In a robot's head, this piece ties the nod servo to the panel that carries screen and shells. From the nod axis at the head's middle (x across, y back, z up, mm), the panel's face is at y = -20 with M3 inserts at x = ±12.5, z = -19 and 27, and a slot 29.6 x 8.6, 3 deep, at x = -3.5, z = 14; the servo, 40 x 20 with holes on 48 x 10, has its ears' face at x = 11 and its body from y = -10 to 30, with a plug on top. A side plate with the second pivot screws on at x = -18, at (y, z) = (35, 0) and (16, 15.5), five leads are clamped at y = 27, z = 21 under a 36 mm bar with screws 27 apart, and the neck surrounds it with cheeks at x = ±26.4 and a front wall that ends at 28 radius, 17 to 23° behind straight down, where finger gaps stay under 4 as the head nods from 15° down to 30° up; a hand brings 3.2 N m, 50 a year.

The bracket is a box round the servo, 60 mm long and 27 high, with 3.2 mm of wall above and below the body. The walls at both ends are nearly 10 mm thick and take the inserts for the servo's ears.

Its foot is 5 mm thick and screws to the panel at four points. The hand's 3.2 N m over 46 mm is 70 N, shared by two screws. The screws' grip takes the shear: the tenon has 0.3 mm of play each way in the panel's slot, the screws only 0.2 mm in their holes, so it merely locates the foot. The tenon is 2.5 mm long, since one of 3 mm would fill the slot's depth, and a slightly long print would hold the foot off the panel.

Under the box a keel follows a 26 mm radius about the nod axis and reaches x = 24.4, so the gap to the neck stays at 2 mm in every pose. The lower two screws lie inside the keel. Wells that let their heads in from behind would break through it, 6.5 mm wide, where the front wall passes: with the head 15° up the wall's edge would stand nearly 8 mm from their roof, and a small finger could enter there and be sheared as the head nods down. So the wells open downward, ahead of the wall. They are 14 mm long, for a screw that measures 13 mm with its head and is put in from below with tweezers. From there only a 3.4 mm hole runs on to the rear, too narrow for a finger; it takes a plain 2.5 mm key at least 60 mm long. The wells end 1 mm ahead of the axis, and with the head 15° down the wall's edge is still 28 x sin 2° = 1 mm behind it, so the wall never passes them, and a finger in a well keeps 16 mm between wall and foot. On top, a grooved shelf clamps the leads, and a notch 10 mm wide lets the servo's plug in.

It is printed in PETG on its side, so the head's weight runs along the layers. The screws' wells have pointed roofs round the heads, and flat ones below that bridge 14 mm, so they need no support.

The part in FreeCAD (millimetres):

```python
"""Servo bracket. A foot on the back plate, a box round the tilt servo, a shelf for the cable clamp, and a keel that shuts the yoke's front."""

import math
import FreeCAD as App
import Part
from FreeCAD import Vector

PIVOT_Y, PIVOT_Z = 41, -26  # the tilt axis in the head, from the middle of the face
PLAY = 0.3
INSERT_D = 4
INSERT_HOLE = 7
INSERT_BOSS = 9
M3_CLEAR = 3.4
M3_HEAD_ROOM = 6.5
FOAM_GAP = 2
SERVO, SERVO_AXIS_X = (40, 20), 10  # standard size; the shaft stands 10 from one end
SERVO_HOLES = (48, 10)
SERVO_SOCKET_Z = -19
HORN_FACE = 18
HORN_GRIP = 5.4
ARM_X = 26.4
ARM_T = 8
KEEL_R = 26
GUARD_GAP = 2
WINDOW_DEPTH = 6
SCREEN = (165, 100, 6)
PLATE_Y = WINDOW_DEPTH + SCREEN[2] + FOAM_GAP
PLATE_PAD = (54, 60, 7)
BRACKET_Y = PLATE_Y + PLATE_PAD[2]
BRACKET_HALF, BRACKET_FOOT_T, BRACKET_FOOT_TOP = 18, 5, 6
BRACKET_SCREWS = [(x, z) for x in (-12.5, 12.5) for z in (-45, 1)]
BRACKET_END, BRACKET_HIGH, SHELF_Z, SHELF_Y = PIVOT_Y + 40, 27, PIVOT_Z + 21, (52, 74)
BRACKET_R, PLUG_NOTCH, KEEL_WELL = 5, 10, 14  # its corners, the notch for the servo's plug, the screws' wells (a screw with its head is 13 long)
TENON_H, TENON_L, TENON_Z, TENON_EDGE = 8, 2.5, PIVOT_Z + 14, 1  # bracket and pivot plate each have a tenon in the back plate, whose slots are 3 deep
TILT_SERVO_X = ARM_X + ARM_T - HORN_GRIP - HORN_FACE
CHEEK_SCREWS = [(PIVOT_Y + 35, PIVOT_Z), (PIVOT_Y + 16, PIVOT_Z + 15.5)]
LEAD_D = 3
LEAD_PINCH = 0.2
LEAD_PITCH = 3.8
LEAD_X = {name: (k - 2) * LEAD_PITCH for k, name in enumerate(("tilt servo", "microphone", "screen power", "camera", "video"))}
CLAMP = (36, 8, 4)
CLAMP_SCREWS = 27
CLAMP_Y = 68
X = Vector(1, 0, 0)
Y = Vector(0, 1, 0)
Z = Vector(0, 0, 1)


def grid(w, h):
    return [(i * w / 2, j * h / 2) for i in (-1, 1) for j in (-1, 1)]


HEAD_CLAMP = Vector(0, CLAMP_Y, SHELF_Z)
SERVO_MIDDLE = PIVOT_Y + SERVO[0] / 2 - SERVO_AXIS_X
SERVO_SEATS = [Vector(TILT_SERVO_X, SERVO_MIDDLE + y, PIVOT_Z + z) for y, z in grid(*SERVO_HOLES)]
CLAMP_SEATS = [HEAD_CLAMP + Vector(s * CLAMP_SCREWS / 2, 0, 0) for s in (-1, 1)]
BRACKET_SEATS = [Vector(x, BRACKET_Y, z) for x, z in BRACKET_SCREWS]
CHEEK_SEATS = [Vector(-BRACKET_HALF, y, z) for y, z in CHEEK_SCREWS]


def block(x, y, z):
    """A box between two values on each axis."""
    return Part.makeBox(abs(x[1] - x[0]), abs(y[1] - y[0]), abs(z[1] - z[0]), Vector(min(x), min(y), min(z)))


def bore(seats, way, d, depth):
    """A hole from each seat, along the way."""
    return [Part.makeCylinder(d / 2, depth, seat, way) for seat in seats]


def lead_grooves(place):
    """V grooves across a clamping face, which pinch the leads."""
    size, length = LEAD_D - LEAD_PINCH, 4 * CLAMP[1]
    bar = Part.makeBox(size, length, size, Vector(-size / 2, -length / 2, -size / 2)).rotated(Vector(0, 0, 0), Y, 45)
    return [bar.translated(place + Vector(x, 0, 0)) for x in LEAD_X.values()]


def from_side(points, width):
    """A prism on the outline's (y, z) points, from the bracket's left side."""
    corners = [Vector(-BRACKET_HALF, y, z) for y, z in points]
    return Part.Face(Part.makePolygon(corners + corners[:1])).extrude(X * width)


def tenon(z, root, width):
    """A chamfered tenon that reaches into the back plate's pad."""
    tip, half = root - TENON_L, TENON_H / 2
    return from_side([(root, z - half), (root, z + half), (tip + TENON_EDGE, z + half), (tip, z + half - TENON_EDGE),
                      (tip, z - half + TENON_EDGE), (tip + TENON_EDGE, z - half)], width)


def keel(front, width):
    """What lies under the servo's box, round about the tilt axis where the yoke's front wall passes."""
    def heel(angle):
        return Vector(-BRACKET_HALF, PIVOT_Y + KEEL_R * math.sin(angle), PIVOT_Z - KEEL_R * math.cos(angle))

    turn = math.acos(BRACKET_HIGH / 2 / KEEL_R)
    arc = Part.Arc(heel(0), heel(turn / 2), heel(turn)).toShape()
    lines = Part.makePolygon([heel(turn), Vector(-BRACKET_HALF, front, PIVOT_Z - BRACKET_HIGH / 2),
                              Vector(-BRACKET_HALF, front, PIVOT_Z - KEEL_R), heel(0)])
    return Part.Face(Part.Wire([arc] + lines.Edges)).extrude(X * width)


def well(x, z):
    """A well for a screw's head, pointed so that it prints without support, and open below."""
    r = M3_HEAD_ROOM / 2
    tip, slant, bottom = r * math.sqrt(2), r / math.sqrt(2), PIVOT_Z - KEEL_R

    def at(dx, height):
        return Vector(x + dx, foot, height)

    arc = Part.Arc(at(-r, z), at(0, z + r), at(slant, z + slant)).toShape()
    lines = Part.makePolygon([at(slant, z + slant), at(tip, z), at(r, z - (tip - r)), at(r, bottom), at(-r, bottom), at(-r, z)])
    return Part.Face(Part.Wire([arc] + lines.Edges)).extrude(Y * KEEL_WELL)


low, high, foot = PIVOT_Z - BRACKET_HIGH / 2, PIVOT_Z + BRACKET_HIGH / 2, BRACKET_Y + BRACKET_FOOT_T
width = BRACKET_HALF + TILT_SERVO_X

side = from_side([(BRACKET_Y, low), (BRACKET_END, low), (BRACKET_END, high), (SHELF_Y[1], high), (SHELF_Y[1], SHELF_Z), (SHELF_Y[0], SHELF_Z),
                  (SHELF_Y[0], high), (BRACKET_Y, high)], width)
corners = [e for e in side.Edges if e.CenterOfMass.y > BRACKET_END - 0.01 and e.BoundBox.XLength > 1]
side = side.makeFillet(BRACKET_R, corners)

bracket = side.multiFuse([
    tenon(TENON_Z, BRACKET_Y, width),
    keel(BRACKET_Y, BRACKET_HALF + ARM_X - GUARD_GAP),
    block((-BRACKET_HALF, BRACKET_HALF), (BRACKET_Y, foot), (high, BRACKET_FOOT_TOP)),
    block((-BRACKET_HALF, BRACKET_HALF), SHELF_Y, (SHELF_Z - INSERT_BOSS, SHELF_Z)),
]).removeSplitter()

servo_y, servo_z = SERVO[0] / 2 + PLAY, SERVO[1] / 2 + PLAY
cuts = [
    block((-BRACKET_HALF, TILT_SERVO_X), (SERVO_MIDDLE - servo_y, SERVO_MIDDLE + servo_y), (PIVOT_Z - servo_z, PIVOT_Z + servo_z)),
    block((-BRACKET_HALF, TILT_SERVO_X + SERVO_SOCKET_Z + 4), (PIVOT_Y - PLUG_NOTCH / 2, PIVOT_Y + PLUG_NOTCH / 2), (PIVOT_Z, high)),  # the servo's plug
]
cuts += lead_grooves(HEAD_CLAMP)
cuts += bore(BRACKET_SEATS, Y, M3_CLEAR, BRACKET_END - BRACKET_Y)  # through the keel too: a key passes, a finger doesn't
cuts += [well(x, z) for x, z in BRACKET_SCREWS[::2]]  # the lower screws go in from below, ahead of where the yoke's front wall passes
cuts += bore(SERVO_SEATS, -X, INSERT_D, INSERT_HOLE)
cuts += bore(CLAMP_SEATS, -Z, INSERT_D, INSERT_HOLE)
cuts += bore(CHEEK_SEATS, X, INSERT_D, INSERT_HOLE)
for tool in cuts:
    bracket = bracket.cut(tool)

result = bracket.removeSplitter()
Part.show(result)
```
